Floor column of a four-axis robot arm. It carries the shoulder drive and leads cables up its back. Heights are from the bed, distances from the shoulder axis, in mm.

- Bed: four M14 screws on a 200 square; 8 mm dowels 130 to each side.
- Drive: 176 flange at height 412, 112 spigot, ten M8 on a 158 circle at ±20, 60, 100, 126 and 162°; 4 mm dowel 66 behind; sensor 77 out at 114°.
- Its motor, 80 square and 200 long with shaft, hangs below and must come out sideways.
- The turning hub, 205 across, begins at 480.
- Rear panel: 72 wide, 68 to 570 high, 178 behind, eight M4. M32 cable gland on top, 138 behind; its keeper has an M4 screw 33 from the gland's axis.
- Duct: two M4 earth screws inside, on the deck's rear edge at 398, 12 to each side. On the grease hole's side, two M4 screws through the wall for a cable guide, 134 and 164 behind at 440, and five M4 threads 5 deep.
- Two curved side covers: M4 at ±49°, heights 61 and 331.
- Hole to reach the drive's grease plug, 25 across, on one side at 420.
- Load: 710 N·m tilt, 1,700 N·m crash torque.
- Dry hall; 300 a year.

Column, deck and cable duct belong in one piece, and 300 a year suits a sand casting in A356. It is cast lying on its side round one core, which forms the column's room, the duct and both windows. The main machined faces get 2 to 5 mm of stock.

The column is 203 mm across with a 15 mm wall below the deck. The windows are 120 × 236 mm, so the 200 mm motor passes. Beside them about 124 cm³ of section is left, and 710 N·m gives some 6 MPa. The crash torque puts about 8.5 kN on each side of the column there, front and back; I estimate 16 MPa in front. At the back the duct's 54 mm opening parts the wall into two posts of about 8 cm³ each. Half of the 8.5 kN, over half the window's height, bends each with 500 N·m: some 62 MPa. The foundry treats the casting to T6, which yields at about 165 MPa, so it holds. The deck is 24 mm thick, enough for blind M8 threads 16 deep. The rim ends at 478, 2 mm under the turning hub.

The foot is 316 mm across, because the seats for the anchors' heads reach 154 mm from the axis. The duct has 9 mm walls and stands on a web that runs down to the foot. After milling, the side holes are drilled in a jig. Paint covers the rest, but is masked at the two earth screws in the duct and under the covers' screws, so that the metal there makes contact.

CAD program (CadQuery, mm):

```python
"""Pedestal."""

import math
import cadquery as cq


def polar(radius, angle):
    return radius * math.cos(math.radians(angle)), radius * math.sin(math.radians(angle))


def paired(xs, y):
    """Places to both sides of the centre line."""
    return [(x, side * y) for x in xs for side in (-1, 1)]


SHOULDER_RANGE = 120
PITCH = {3: 0.5, 4: 0.7, 5: 0.8, 6: 1, 8: 1.25, 10: 1.5}  # ISO 261 coarse
CLEAR = {3: 3.4, 4: 4.5, 5: 5.5, 6: 6.6, 8: 9, 10: 11}  # ISO 273 medium
THREAD_DEEP = {3: 9, 4: 10, 5: 15, 6: 16, 8: 16}  # of blind threads, unless named
WALL_TAP = 5
DRILL_POINT, JIG_POINT = 140, 118
LEAD_IN = 0.5
EDGE_BREAK = 0.3  # of the milled edges that a hand meets
DRAFT, STOCK = 1, 2  # of the sand castings
SLANT = math.tan(math.radians(DRAFT))
PANEL = 2
DOWEL = 4
DOWEL_DEEP = 6.2
GLAND_HOLE = 32.5
FOOT_R, FOOT_T, FOOT_FALL, FOOT_BLEND = 158, 21, 2.5, 8
ANCHORS, ANCHOR_D, ANCHOR_SEAT, ANCHOR_LEVEL = paired((-100, 100), 100), 16, 26, 17  # for M14 cap screws on ISO 7092 washers
FOOT_DOWELS, FOOT_DOWEL = paired([0], 130), (8, 10)  # locate the robot on its bed; size and depth
COLUMN_R, COLUMN_TOP = 101.5, 478
COLUMN_OPEN = 330  # degrees of its rim that a hand reaches; the tower hides the rest
COLUMN_BORE, WELL_R = 86.5, 91.5  # radii below and above the deck
DECK_TOP, DECK_T, DECK_BORE, DECK_SEAT = 412, 24, 112, 178
DECK_CIRCLE, DECK_DOWEL, DECK_EARTHS = 158, (-66, 0), [(-COLUMN_R - 1, y, 398) for y in (12, -12)]
DECK_BOLTS = [polar(DECK_CIRCLE / 2, side * a) for a in (162, 126, 100, 60, 20) for side in (-1, 1)]
TOWER_HALF, TOWER_BACK, TOWER_FRONT, TOWER_BOTTOM, TOWER_TOP = 36, -178, -109, 68, 570
TOWER_WALL, TOWER_CORNER, LEDGE, WEB_BACK = 9, 12, 475, -148
WEB_BLEND = 10
TOWER_GLAND, TOWER_KEEPER = (-138, 0), 225
NUT_SEAT = (42, 7)  # under the gland: across and high
TOWER_TAPS = [(-150, 157), *((x, z) for x in (-173, -120) for z in (171, 524))]
BRACKET_SCREWS, BRACKET_LEVEL = (-164, -134), 440
WINDOW_WIDE, WINDOW_HIGH, WINDOW_LEVEL = 120, 236, 196
DOOR_SCREW_ANGLE = 49
DOOR_SCREW_SPAN = 270
DOOR_SCREWS = [(a, WINDOW_LEVEL + h * DOOR_SCREW_SPAN / 2) for a in (-DOOR_SCREW_ANGLE, DOOR_SCREW_ANGLE) for h in (-1, 1)]
PORT_LEVEL = 420
PORT_D = 25
PORT_DEEP = 11.5
PANEL_SCREWS = paired((84, 240, 398, 554), 31.5)
KEEPER_SCREW = 33
SHOULDER_SENSOR, SENSOR_WELL = polar(77, SHOULDER_RANGE - 6), 14
FLIP = cq.Location((0, 0, 0), (1, 0, 0), 180)
ON_REAR = cq.Location(cq.Plane(origin=(TOWER_BACK - PANEL, 0, 0), xDir=(0, 0, 1), normal=(-1, 0, 0)))


def level(places, z, turn=cq.Location()):
    return [cq.Location((x, y, z)) * turn for x, y in places]


def radial(radius, angle, z):
    """A place on an upright cylinder about Z, with its z pointing outward."""
    return cq.Location((0, 0, z), (0, 0, 1), angle) * cq.Location((radius, 0, 0), (0, 1, 0), 90)


def beside(x, y, z):
    """A place on a side wall, with its z pointing outward."""
    return cq.Location((x, y, z), (1, 0, 0), -math.copysign(90, y))


def beyond(centre, reach, angle):
    return centre[0] + polar(reach, angle)[0], centre[1] + polar(reach, angle)[1]


def outline(corners):
    """A sketch through corners (u, v), or (u, v, radius) where they are round."""
    points = [c[:2] for c in corners]
    sketch = cq.Sketch().polygon(points + points[:1])
    for u, v, radius in (c for c in corners if len(c) > 2):
        sketch = sketch.reset().vertices(cq.selectors.NearestToPointSelector((u, v, 0))).fillet(radius)
    return sketch.reset()


def turned(corners, arc=360):
    """Revolves the half section (r, z) about Z."""
    return cq.Workplane("XZ").placeSketch(outline(corners)).revolve(arc, (0, 0, 0), (0, 1, 0))


def point(d, angle=DRILL_POINT):
    """The length of a drill's point."""
    return d / 2 / math.tan(math.radians(angle / 2))


def sink(places, *corners, arc=360):
    """Turned cutters, one at each place."""
    cutter = turned(corners, arc).val()
    return cq.Workplane().newObject([cutter.moved(place) for place in places])


def through(places, d, depth, above=0):
    return sink(places, (0, above), (d / 2, above), (d / 2, -depth), (0, -depth))


def seat(places, d, depth):
    """A bore with a flat floor and a lead-in."""
    return sink(places, (0, 0), (d / 2 + LEAD_IN, 0), (d / 2, -LEAD_IN), (d / 2, -depth), (0, -depth))


def tap_drill(size, depth=None):
    """The size of the drill for a blind thread, how deep its full diameter goes, and the thread's depth."""
    depth = depth or THREAD_DEEP[size]
    return size - PITCH[size], depth + 3 * PITCH[size], depth


def tapped(places, size, depth=None):
    d, deep, depth = tap_drill(size, depth)
    return sink(places, (0, 1), (size / 2, 1), (size / 2, -depth), (d / 2, -depth), (d / 2, -deep), (0, -deep - point(d)))


def dowel_drill(size=DOWEL, depth=DOWEL_DEEP):
    """The size of the drill for a blind reamed hole, and how deep its full diameter goes."""
    return size - 0.2, depth + 0.6


def dowelled(places, size=DOWEL, depth=DOWEL_DEEP):
    d, deep = dowel_drill(size, depth)
    return sink(places, (0, 1), (size / 2, 1), (size / 2, -depth), (d / 2, -depth), (d / 2, -deep), (0, -deep - point(d)))


def broken_rim(place, radius, arc=360):
    """Breaks the outer edge of a round face, over that arc about the place's x."""
    start = place * cq.Location((0, 0, 0), (0, 0, 1), -arc / 2)
    return sink([start], (radius - EDGE_BREAK - 1, 1), (radius + 1, 1), (radius + 1, -EDGE_BREAK - 1), arc=arc)


def jig_drilled(places, d, depth):
    return sink(places, (0, 1), (d / 2, 1), (d / 2, -depth), (0, -depth - point(d, JIG_POINT)))


def pedestal_casting():
    """The outside as cast, lying on its side, with stock on the faces that are machined."""
    lean = TOWER_HALF * SLANT
    blend_y = TOWER_HALF + WEB_BLEND
    blend_x = -math.sqrt((COLUMN_R + WEB_BLEND) ** 2 - blend_y ** 2)
    share = COLUMN_R / (COLUMN_R + WEB_BLEND)
    touch_x, touch_y = blend_x * share, blend_y * share
    waist = (
        cq.Workplane()
        .moveTo(WEB_BACK, 0)
        .lineTo(WEB_BACK + lean, -TOWER_HALF)
        .lineTo(blend_x, -TOWER_HALF)
        .tangentArcPoint((touch_x, -touch_y), relative=False)
        .threePointArc((COLUMN_R, 0), (touch_x, touch_y))
        .tangentArcPoint((blend_x, TOWER_HALF), relative=False)
        .lineTo(WEB_BACK + lean, TOWER_HALF)
        .close()
        .extrude(LEDGE)
    )
    column = turned([(0, -2.5 * STOCK), (FOOT_R, -2.5 * STOCK), (FOOT_R, FOOT_T - FOOT_FALL, 3), (COLUMN_R, FOOT_T, FOOT_BLEND),
                     (COLUMN_R, COLUMN_TOP + 2 * STOCK), (0, COLUMN_TOP + 2 * STOCK)])

    toe, low = TOWER_HALF + FOOT_BLEND + 1, FOOT_T - FOOT_FALL - 0.5
    blend = [(toe, 0), (toe, low), (TOWER_HALF, low + 1, FOOT_BLEND), (TOWER_HALF, 2 * FOOT_T)]
    root = (
        cq.Workplane("YZ")
        .workplane(offset=-WELL_R + 10)
        .placeSketch(outline(blend + [(-c[0], *c[1:]) for c in blend[::-1]]))
        .extrude(WEB_BACK + WELL_R - 4)
    )

    back, top, front = TOWER_BACK - STOCK - lean, TOWER_TOP + STOCK + lean, TOWER_FRONT - TOWER_CORNER - 2
    tower = (
        cq.Workplane("XZ")
        .polyline([(back, TOWER_BOTTOM), (front, TOWER_BOTTOM), (front, top), (back, top)])
        .close()
        .extrude(TOWER_HALF, taper=DRAFT)
        .mirror("XZ", union=True)
    )
    nose = (
        cq.Workplane()
        .workplane(offset=LEDGE)
        .placeSketch(outline([(front - 2, -TOWER_HALF), (TOWER_FRONT - lean, -TOWER_HALF, TOWER_CORNER), (TOWER_FRONT, 0),
                              (TOWER_FRONT - lean, TOWER_HALF, TOWER_CORNER), (front - 2, TOWER_HALF)]))
        .extrude(TOWER_TOP + STOCK - LEDGE)
    )
    return waist.union(column).union(root).union(tower).union(nose)


def pedestal_core(prints=10):
    """The room inside: the column with its deck, the cable tower and both windows."""
    neck, under = DECK_BORE / 2 - STOCK, DECK_TOP - DECK_T
    back, floor, roof, wall = TOWER_BACK - prints, TOWER_BOTTOM + TOWER_WALL, TOWER_TOP - TOWER_WALL - STOCK, -COLUMN_R - 1
    half = TOWER_HALF - TOWER_WALL
    section = [(back, floor), (WEB_BACK + TOWER_WALL, floor, 5), (WEB_BACK + TOWER_WALL, FOOT_T, 5), (-neck, FOOT_T), (-neck, under - 12), (wall, under - 12, 5),
               (wall, LEDGE - TOWER_WALL, 5), (TOWER_FRONT - TOWER_WALL, LEDGE - TOWER_WALL, 5), (TOWER_FRONT - TOWER_WALL, roof, 4), (back, roof)]
    duct = (
        cq.Workplane("XZ", origin=(0, half, 0))
        .placeSketch(outline(section))
        .extrude(2 * half)
        .edges()
        .filter(lambda e: abs(e.Center().y) > half - 0.1 and back + 1 < e.Center().x < -neck - 1)
        .fillet(2.5)
    )
    room = turned([(0, -prints), (COLUMN_BORE, -prints), (COLUMN_BORE, under - 2, 6), (neck, under, 3), (neck, DECK_TOP + STOCK + 1),
                   (WELL_R, DECK_TOP + STOCK, 3), (WELL_R, COLUMN_TOP + prints), (0, COLUMN_TOP + prints)])
    windows = (
        cq.Workplane()
        .box(WINDOW_WIDE, 2 * (COLUMN_R + prints), WINDOW_HIGH)
        .edges("|Y")
        .fillet(20)
        .translate((0, 0, WINDOW_LEVEL))
    )
    return room.union(duct).union(windows)


def door_screws(side):
    return [radial(COLUMN_R, side + a, z) for a, z in DOOR_SCREWS]


ON_DECK_EARTHS = [cq.Location(at, (0, 1, 0), -90) for at in DECK_EARTHS]
ON_TOWER_TAPS, TOWER_TAP_MOUTH = [beside(x, -TOWER_HALF, z) for x, z in TOWER_TAPS], 4 + 2 * EDGE_BREAK


def pedestal_faced():
    kept = cq.Workplane(origin=(TOWER_BACK, 0, 0)).box(-2 * TOWER_BACK, -2 * TOWER_BACK, TOWER_TOP, centered=(False, True, False))
    above_column = cq.Workplane(origin=(0, 0, COLUMN_TOP)).circle(COLUMN_R + 2).extrude(10)
    return pedestal_casting().intersect(kept).cut(above_column).cut(pedestal_core())


def tower_rims(pedestal):
    """The outlines of the tower's top and of its back."""
    return pedestal.faces(">Z").val().outerWire(), pedestal.faces("<X").val().outerWire()


pedestal = pedestal_faced()
pedestal = pedestal.newObject([edge for rim in tower_rims(pedestal) for edge in rim.Edges()]).chamfer(EDGE_BREAK)
pedestal = (
    pedestal
    .cut(broken_rim(FLIP, FOOT_R))
    .cut(broken_rim(cq.Location((0, 0, COLUMN_TOP)), COLUMN_R, COLUMN_OPEN))
    .cut(seat(level(ANCHORS, ANCHOR_LEVEL), ANCHOR_D, FOOT_T))
    .cut(through(level(ANCHORS, ANCHOR_LEVEL), ANCHOR_SEAT, 0, above=6))
    .cut(dowelled(level(FOOT_DOWELS, 0, FLIP), *FOOT_DOWEL))
    .cut(cq.Workplane(origin=(0, 0, DECK_TOP)).circle(DECK_SEAT / 2).extrude(10))
    .cut(seat([cq.Location((0, 0, DECK_TOP))], DECK_BORE, DECK_T + 2))
    .cut(tapped(level(DECK_BOLTS, DECK_TOP), 8))
    .cut(through(level([SHOULDER_SENSOR], DECK_TOP), SENSOR_WELL, DECK_T + 8))
    .cut(dowelled(level([DECK_DOWEL], DECK_TOP)))
    .cut(through(level([TOWER_GLAND], TOWER_TOP), GLAND_HOLE, TOWER_WALL + 1))
    .cut(through(level([TOWER_GLAND], TOWER_TOP - TOWER_WALL), *NUT_SEAT))
    .cut(through(level([beyond(TOWER_GLAND, KEEPER_SCREW, TOWER_KEEPER)], TOWER_TOP), 4, TOWER_WALL + STOCK + 2))
    .cut(tapped([ON_REAR * p for p in level(PANEL_SCREWS, -PANEL)], 4))
    .cut(tapped(door_screws(-90) + door_screws(90) + ON_DECK_EARTHS, 4))
    .cut(jig_drilled([radial(COLUMN_R, -90, PORT_LEVEL)], PORT_D, PORT_DEEP))
    .cut(through([beside(x, -TOWER_HALF, BRACKET_LEVEL) for x in BRACKET_SCREWS], CLEAR[4], TOWER_WALL + 1))
    .cut(tapped(ON_TOWER_TAPS, 4, WALL_TAP))
    .cut(sink(ON_TOWER_TAPS, (0, 0), (TOWER_TAP_MOUTH / 2, 0), (0, -TOWER_TAP_MOUTH / 2)))
)

result = pedestal
```
